The dust chamber of a robot vacuum's removable box is emptied through its top, and this lid closes it. Sizes are in mm, with z from the chamber's rim. The rim runs 117 along the front; the left side slants outward by 13.9°, the right side is straight, and the depth is 89 on the left and 81 on the right, with the step between them 55 to 63 from the right side. A 3 mm hinge pin lies along the right side, 3.4 outside it and at z -0.8; the box's two eyes leave 18 between them, from 32 to 50 behind the front. On the slanted side, 45 behind the front, the box has a catch 12 wide that stands out 1.2 and ends at z -14.3. Inside that wall, centred on the catch and level with the rim, stands the filter's frame, 70 long and reaching 21 in from the slanted side. A foam gasket 1.2 thick goes between lid and rim. Ribs of the robot pass at z 2.55. The fan draws up to 5,000 Pa below the lid. It must open past 90° with one finger. Each of 300,000 robots a year has one.

Suction presses the lid down: 5,000 Pa over about 100 cm² is 50 N. The plate may be only 1.6 mm thick under the robot's ribs, so a rim 7 mm deep and 1.5 mm wide stiffens it from below. It is moulded in PC, which stays tough in thin sections and bends safely at the latch.

The plate's underside lies 0.8 mm above the box's rim, so the 1.2 mm gasket is squeezed by a third. The top ends at 2.4 mm, 0.15 mm under the ribs.

A knuckle 17.6 mm wide turns between the eyes on a 3.2 mm bore. Its heel stops the open lid at 133°.

The latch is an arm 14 mm wide and 1.25 mm thick; its root stands 0.3 mm clear of the catch, which leaves room for the hinge's play. It bends 0.9 mm over 15 mm of length: with a root firm across its whole width, 1.5 × 1.25 × 0.9 / 15² = 0.75 % strain. A tab at its foot lets one finger free the latch and lift the lid. The barb is formed through a window in the plate, without a slide. With a window as wide as the arm, the arm would hang from a strip 1.3 × 1.6 mm that is held only at its ends, and these would twist at every opening, which the sum leaves out. So the window is 6 mm wide, tapering to 4 mm at the barb, and 4 mm of the arm on each side runs straight into the plate. The strain there is about 0.75 × 14 / 8 = 1.3 %, and PC bears about 2 % time after time. A cove of 0.5 mm spares the root a sharp inside corner, at which PC would crack.

The part in FreeCAD (millimetres):

```python
"""Dust lid. The chamber's rim lies at z = 62.4, its front at y = 20 and its right side at x = -95; y runs to the rear."""

import math
import FreeCAD as App
import Part
from FreeCAD import Vector

DRAFT = 0.6
SHUT_OFF = 3  # lean of the edges along which the halves of a mould shut on each other
BOX_TOP = 64.6
BOX_FRONT = 20
BOX_RIGHT = -95
BOX_LEFT = 22
WING_Y = 100
STEP_AT = (46, 117)
PARTITION_Y = 108
JOG_X = -32
BOX_SLANT = math.degrees(math.atan2(STEP_AT[0] - BOX_LEFT, STEP_AT[1] - BOX_FRONT))
PORT_Y = 65
PORT_X = BOX_LEFT + (PORT_Y - BOX_FRONT) * math.tan(math.radians(BOX_SLANT))
FILTER_W = 66
HINGE_X = -98.4
HINGE_Y = 46
HINGE_Z = 61.6
HINGE_L = 30
KNUCKLE_R = 3.2
KNUCKLE_W = 6
HINGE_BORE = 3.2
DUST_CATCH_Z = 48
DUST_TAB_Z = 41.4
DUST_LATCH_W = 14
DUST_BARB_W = 6  # of barb and window, at the plate; beside them the arm is rooted in the plate
DUST_LID_Z = 63.2


def poly(points):
    return Part.Face(Part.makePolygon(points + points[:1]))


def frustum(base, end):
    """A solid between two outlines with parallel sides."""
    faces = [poly(base), poly(end)]
    for i in range(len(base)):
        faces.append(poly([base[i - 1], base[i], end[i], end[i - 1]]))
    return Part.makeSolid(Part.makeShell(faces))


PORT = App.Placement(Vector(PORT_X, PORT_Y, 0), App.Rotation(Vector(0, 0, 1), -BOX_SLANT))


def wall_x(y, inset=0):
    """Where the box's slanted wall, moved inward by inset, passes y."""
    slant = math.radians(BOX_SLANT)
    return BOX_LEFT + (y - BOX_FRONT) * math.tan(slant) - inset / math.cos(slant)


def jog_x(y, inset=0):
    """Where the lid's edge along the partition's jog, moved inward by inset, passes y."""
    dx, dy = 8, PARTITION_Y - WING_Y - 0.1
    return JOG_X + (dx * (y - PARTITION_Y) - (1.1 - inset) * math.hypot(dx, dy)) / dy


def dust_lid_outline(z):
    rear, wing = PARTITION_Y + 1.1, WING_Y + 1.2
    return [
        Vector(BOX_RIGHT, BOX_FRONT, z),
        Vector(BOX_LEFT, BOX_FRONT, z),
        Vector(wall_x(rear), rear, z),
        Vector(jog_x(rear), rear, z),
        Vector(jog_x(wing), wing, z),
        Vector(BOX_RIGHT + wing - (WING_Y - 1), wing, z),
        Vector(BOX_RIGHT, WING_Y - 1, z),
    ]


def rim_outline(z, narrowing=0):
    """The stiffening rim, open beside the filter frame; narrowing is taken off all round."""
    def side(inset):
        front = BOX_FRONT + inset
        rear = PARTITION_Y + 1.1 - inset
        wing = WING_Y + 1.2 - inset
        return [
            PORT.multVec(Vector(-inset, -FILTER_W / 2 - 2.1 - 2.5 - narrowing, z)),
            Vector(wall_x(front, inset), front, z),
            Vector(BOX_RIGHT + inset, front, z),
            Vector(BOX_RIGHT + inset, wing, z),
            Vector(jog_x(wing, inset), wing, z),
            Vector(jog_x(rear, inset), rear, z),
            Vector(BOX_LEFT - 4 - narrowing, rear, z),
        ]
    return side(4.2 + narrowing) + side(5.7 - narrowing)[::-1]


def touches(edge, points):
    return any(v.Point.isEqual(p, 0.01) for v in edge.Vertexes for p in points)


def knuckle(section, y0, y1, parting):
    """A section seen from ahead, between two places on the hinge; its ends are drafted both ways from the mould's parting."""
    low, high = 50, 70
    a = (parting - low) * math.tan(math.radians(DRAFT))
    b = (high - parting) * math.tan(math.radians(DRAFT))
    ends = poly([Vector(-110, y, z) for y, z in [
        (y0, parting), (y0 + a, low), (y1 - a, low), (y1, parting), (y1 - b, high), (y0 + b, high)]])
    return section.extrude(Vector(0, 100, 0)).common(ends.extrude(Vector(30, 0, 0)))


def latch_layer(*section, width=DUST_LATCH_W):
    """A section across the box's slanted wall, as wide as the dust lid's latch or its barb; it tapers toward the tab."""
    z0, z1 = BOX_TOP + 1, DUST_TAB_Z - 1
    w0 = width / 2
    w1 = w0 - (z0 - z1) * math.tan(math.radians(SHUT_OFF))
    layer = poly([Vector(x, -20, z) for x, z in section]).extrude(Vector(0, 40, 0))
    taper = poly([Vector(-15, -w0, z0), Vector(-15, w0, z0), Vector(-15, w1, z1), Vector(-15, -w1, z1)])
    return layer.common(taper.extrude(Vector(30, 0, 0))).transformed(PORT.toMatrix())


def latch_window():
    """The opening through which the mould forms the latch's barb."""
    return latch_layer((0.3, DUST_CATCH_Z), (1.35, DUST_CATCH_Z), (1.55, BOX_TOP + 1), (-0.65, BOX_TOP + 1), width=DUST_BARB_W)


LATCH_BACK = [(6.5, DUST_TAB_Z + 1.4), (3.6, DUST_TAB_Z + 1.4), (3, DUST_TAB_Z + 2), (2.8, DUST_LID_Z)]
LID_KNUCKLE = (HINGE_Y + KNUCKLE_W + 0.2, HINGE_Y + HINGE_L - KNUCKLE_W - 0.2)

top = BOX_TOP + 0.2
plate = poly(dust_lid_outline(DUST_LID_Z)).extrude(Vector(0, 0, top - DUST_LID_Z))
latch_root = Part.makeBox(3.8, DUST_LATCH_W + 8, top - DUST_LID_Z, Vector(-1, -DUST_LATCH_W / 2 - 4, DUST_LID_Z))
lid = plate.fuse(latch_root.transformed(PORT.toMatrix())).removeSplitter()

# stiffening rim
rim_root = rim_outline(DUST_LID_Z)
rim = frustum(rim_root, rim_outline(DUST_LID_Z - 7, 7 * math.tan(math.radians(DRAFT))))
lid = lid.fuse(rim).removeSplitter()

# the long edges of the rim's root, and the upright edges in its three square inside corners
inside_corners = rim_root[10:13]
edges = [e for e in lid.Edges if e.Length > 5 and (
    touches(e, inside_corners)
    or (touches(e, rim_root) and abs(e.CenterOfMass.z - DUST_LID_Z) < 0.01))]
lid = lid.makeFillet(0.7, edges)

eye_line = Part.makePolygon([Vector(x, 0, z) for x, z in [
    (HINGE_X + KNUCKLE_R, HINGE_Z),
    (HINGE_X + KNUCKLE_R, DUST_LID_Z),
    (BOX_RIGHT + 1, DUST_LID_Z),
    (BOX_RIGHT + 1, top),
    (HINGE_X - 5, top),
    (HINGE_X - 5, HINGE_Z),
    (HINGE_X - KNUCKLE_R, HINGE_Z)]])
eye_arc = Part.Arc(
    Vector(HINGE_X - KNUCKLE_R, 0, HINGE_Z),
    Vector(HINGE_X, 0, HINGE_Z - KNUCKLE_R),
    Vector(HINGE_X + KNUCKLE_R, 0, HINGE_Z)).toShape()
eye = Part.Face(Part.Wire(eye_line.Edges + [eye_arc]))
lid = lid.fuse(knuckle(eye, *LID_KNUCKLE, DUST_LID_Z)).removeSplitter()  # its heel stops the open lid on the box's wall

foot = [(1.75, DUST_TAB_Z + 1.2), (2.7, DUST_TAB_Z), (6.5, DUST_TAB_Z)]
cove = [(1.05, DUST_LID_Z), (1.4, DUST_LID_Z - 0.15), (1.55, DUST_LID_Z - 0.5)]  # in the inside corner of the arm's root
lid = lid.fuse(latch_layer(*foot, *LATCH_BACK, *cove)).removeSplitter()  # a finger under its tab frees the latch and lifts the lid
barb = [(0.3, DUST_CATCH_Z), (0.3, DUST_CATCH_Z - 0.5), (1.8, DUST_CATCH_Z - 3.5), (2.2, DUST_CATCH_Z - 3.5)]
lid = lid.fuse(latch_layer(*barb, (2.2, DUST_LID_Z), (1.3, DUST_LID_Z), (1.3, DUST_CATCH_Z), width=DUST_BARB_W)).removeSplitter()  # it fills the arm out to the window

hinge_pin = Part.makeCylinder(HINGE_BORE / 2, HINGE_L, Vector(HINGE_X, HINGE_Y, HINGE_Z), Vector(0, 1, 0))
lid = lid.cut(latch_window()).cut(hinge_pin).removeSplitter()

result = lid
Part.show(result)
```
